A robot's foot is moved by push rods, and each rod needs a crank on its drive. Please design that crank. Zero is the drive's output face, positive outward.

- Output: pilot 20 mm across and 2 mm high; six M4 on a 33 mm circle, at 30, 90 and 150° either side of the crank's direction; a 4 mm dowel standing 4 mm out, 16.5 mm from the axis on the side away from the rod.
- Rod: its ball's middle lies 32 mm from the axis and 15 mm out. The ball is 9 mm wide with flats 9 mm across. The rod end round it is 18 mm across and 6.75 mm wide, and tilts 6° each way.
- Stud: 6 mm, hardened, with a head 9 mm across and 2.7 mm thick. It is pressed in from the drive's side, and its nut clamps the ball with 7 kN.

The drive peaks at 55 N m, reversing at every step. We build 200 a year.

At 32 mm, 55 N m puts 55 / 0.032 = 1,720 N on the stud, first one way and then the other. The ball is clamped on a nose no wider than its 9 mm flat, so the rod end can tilt past. Round the 6 mm stud that leaves 35 mm² of metal, and the 7 kN clamp presses it with about 200 MPa; the rod's pull adds up to 135 at one edge. I therefore use 42CrMo4 rather than aluminium, milled and blackened.

The hub is 46 mm across and 5.5 mm thick. It tapers along tangents to a 15 mm eye. The M4 heads are sunk 2.5 mm, leaving 3 mm under them.

The eye is 8.5 mm thick and the nose rises to 10.5 mm, which puts the ball's middle at 15. Behind it a recess 9.5 mm across and 3 mm deep takes the stud's head, which so stays 0.3 mm outside the drive's face.

The model, in build123d:

```python
"""Ankle crank."""

import math
from dataclasses import dataclass
from build123d import *

BEARING_FIT = 0.012
CLEAR = {2: 2.4, 2.5: 2.9, 3: 3.4, 4: 4.5, 5: 5.5, 6: 6.6, 8: 9, 10: 11}  # ISO 273, medium
CAP_HEAD = {2: 3.8, 2.5: 4.5, 3: 5.5, 4: 7, 5: 8.5, 6: 10, 8: 13, 10: 16}  # ISO 4762


@dataclass(frozen=True)
class Module:
    """A hollow joint module. z is its axis, z = 0 the face of its output flange, and the motor lies below."""
    name: str
    flange_d: float  # reducer and housing flange
    body_d: float  # h7 pilot of the motor housing
    bolt: float  # mounting screws: thread, circle, z of their heads' seat, length; length of the two that keep the reducer on
    bolt_circle: float
    seat: float
    bolt_length: float
    keeper_length: float
    gear_length: float
    flange_t: float
    out_d: float  # output flange: diameter, pilot, thread, circle, length and places of its screws
    pilot_d: float
    out_bolt: float
    out_circle: float
    out_length: float
    out_angles: tuple
    hub_r: float  # the link's hub on it: radius, thickness, grip under the screw heads
    hub_t: float
    grip: float
    spline_d: float
    stator_d: float
    rotor_d: float
    stack: float
    shaft_d: float  # bore of the 67 series rotor bearings, and their outside
    bearing_d: float
    board_d: float
    encoder_d: float  # the rotor's encoder ring
    lead_d: float  # sleeve of the motor's leads
    dowel_length: float  # the dowel through the housing's flange, and its place on the bolt circle
    dowel_angle: float
    drive_pin_r: float  # place of the dowel in the output flange
    plug: tuple = (9.5, 4.5, 5.7)  # the harness plugs, or the pads of a pigtail: length, offset from the middle, height of the harness over the board
    roller: float = 3  # half the diagonal of the output bearing's rollers
    cover_h: float = 6.9
    opening: float = 20  # in the cover
    magnet_t: float = 1.5  # height of the output's encoder ring

    mount = property(lambda m: -m.gear_length - m.flange_t)
    wall = property(lambda m: -m.gear_length - END_WALL)
    stack_top = property(lambda m: m.wall - WINDING - 1)
    stack_end = property(lambda m: m.stack_top - m.stack)
    shield = property(lambda m: m.stack_end - WINDING - 1)
    rear = property(lambda m: m.shield - SHIELD_T)
    board_top = property(lambda m: m.rear - BOARD_T)
    tube_end = property(lambda m: m.board_top - TUBE_OUT)
    length = property(lambda m: m.cover_h - m.board_top)
    journal_d = property(lambda m: m.shaft_d + BEARING_FIT)
    tube_d = property(lambda m: m.shaft_d - 3)
    out_screws = property(lambda m: ring(m.out_circle, m.out_angles))
    board_screws = property(lambda m: ring(m.board_d - 5.4, (60, 180, 300)))
    register = property(lambda m: m.spline_d + 1)  # the reducer's pilot on the housing
    spigot_d = property(lambda m: m.bolt_circle - m.bolt - 4)  # the output bearing's pilot in the ring gear, just inside the screws
    dowel = property(lambda m: ring(m.bolt_circle, [m.dowel_angle])[0])
    dowel_out = property(lambda m: (m.dowel_length - m.flange_t) / 2)
    drive_pin = property(lambda m: (0, -m.drive_pin_r))
    dowel_fit = property(lambda m: m.bolt + DOWEL_PLAY)
    drive_pin_fit = property(lambda m: m.out_bolt + DOWEL_PLAY)
    lead_hole_d = property(lambda m: m.lead_d + 0.5)
    lead_hole = property(lambda m: ring(m.board_d - m.lead_d - 3.5, [LEAD_ANGLE])[0])  # for the motor's leads
    cable_z = property(lambda m: m.board_top - m.plug[2])  # the harness lies at this level behind the board
    inner_plug = property(lambda m: (m.board_d / 2 - 2 - m.plug[0], m.plug[1], m.cable_z))
    outer_plug = property(lambda m: (m.board_d / 2 - 2, -m.plug[1], m.cable_z))
    pads = property(lambda m: (m.board_d / 2 - 3 - m.plug[0] / 2, 0, m.cable_z))
    fan_pads = property(lambda m: (m.board_d / 2 - 4, -7.7, m.cable_z))


END_WALL = 2.5
WINDING = 3
SHIELD_T = 5.5
BOARD_T = 1.6
TUBE_OUT = 2
LEAD_ANGLE = 140
DOWEL_PLAY = 0.02
DRIVE_PIN_OUT = 4
SIX_SCREWS = tuple(range(0, 360, 60))
SMALL = Module("Small", 70, 56, 3, 63, -5.5, 25, 20, 22, 4, 44, 20, 4, 33, 10, SIX_SCREWS, 23, 7.5, 3, 50, 50, 32, 10, 17, 23, 51, 35, 4, 12, 180, 16.5)
CRANK = 32
CRANK_T = 5.5
CRANK_BOSS = 10.5
STUD_D = 6
STUD_HEAD = (9, 3)
CRANK_EYE, CRANK_EYE_T, CRANK_NOSE = 15, 8.5, 9  # the boss round a stud, and the nose that its ball is clamped on
CUT = Mode.SUBTRACT
ON_BASE, HANGING = (Align.CENTER, Align.CENTER, Align.MIN), (Align.CENTER, Align.CENTER, Align.MAX)


def level(z):
    return Plane.XY.offset(z)


def ring(circle, angles):
    return [(circle / 2 * math.cos(math.radians(a)), circle / 2 * math.sin(math.radians(a))) for a in angles]


def figure(corners, grow=0):
    """A face through corners (u, v) or (u, v, radius), grown outward by grow."""
    points = [c[:2] for c in corners]
    if sum(a[0] * b[1] - a[1] * b[0] for a, b in zip(points, points[1:] + points[:1])) < 0:
        points.reverse()
    face = Face(Wire.make_polygon(points))
    for u, v, radius in (c for c in corners if len(c) == 3):
        face = face.fillet_2d(radius, [face.vertices().sort_by_distance((u, v, 0))[0]])
    return Face(face.outer_wire().offset_2d(grow, Kind.INTERSECTION)) if grow else face


def drill(plane, spots, d, depth):
    """Holes into the work, from a plane whose z points out of it."""
    with Locations(plane), Locations(*spots):
        Cylinder(d / 2, depth, align=HANGING, mode=CUT)


def counterbore(plane, spots, thread, depth, grip):
    drill(plane, spots, CLEAR[thread], depth)
    drill(plane, spots, math.ceil(2 * CAP_HEAD[thread] + 1.5) / 2, depth - grip)


def hub(m, seat, thickness=None):
    """H7 pilot bore, dowel hole and counterbored holes where a link sits on a module's output flange."""
    thickness = thickness or m.hub_t
    drill(seat.offset(thickness), [(0, 0)], m.pilot_d, thickness)
    drill(seat.offset(DRIVE_PIN_OUT + 1.5), [m.drive_pin], m.drive_pin_fit, DRIVE_PIN_OUT + 1.5)
    counterbore(seat.offset(thickness), m.out_screws, m.out_bolt, thickness, m.grip)


with BuildPart() as crank:
    with BuildSketch():
        Circle(SMALL.hub_r)
        with Locations((0, CRANK)):
            Circle(CRANK_EYE / 2)
        slope = math.degrees(math.asin((SMALL.hub_r - CRANK_EYE / 2) / CRANK))
        add(figure(ring(2 * SMALL.hub_r, (180 - slope, slope)) + [(u, v + CRANK) for u, v in ring(CRANK_EYE, (slope, 180 - slope))]))
    extrude(amount=CRANK_T)
    with Locations((0, CRANK)):
        Cylinder(CRANK_EYE / 2, CRANK_EYE_T, align=ON_BASE)
        Cylinder(CRANK_NOSE / 2, CRANK_BOSS, align=ON_BASE)
    hub(SMALL, Plane.XY)
    drill(level(CRANK_BOSS), [(0, CRANK)], STUD_D, CRANK_BOSS)
    drill(level(STUD_HEAD[1]), [(0, CRANK)], STUD_HEAD[0] + 0.5, STUD_HEAD[1])

result = crank.part
```
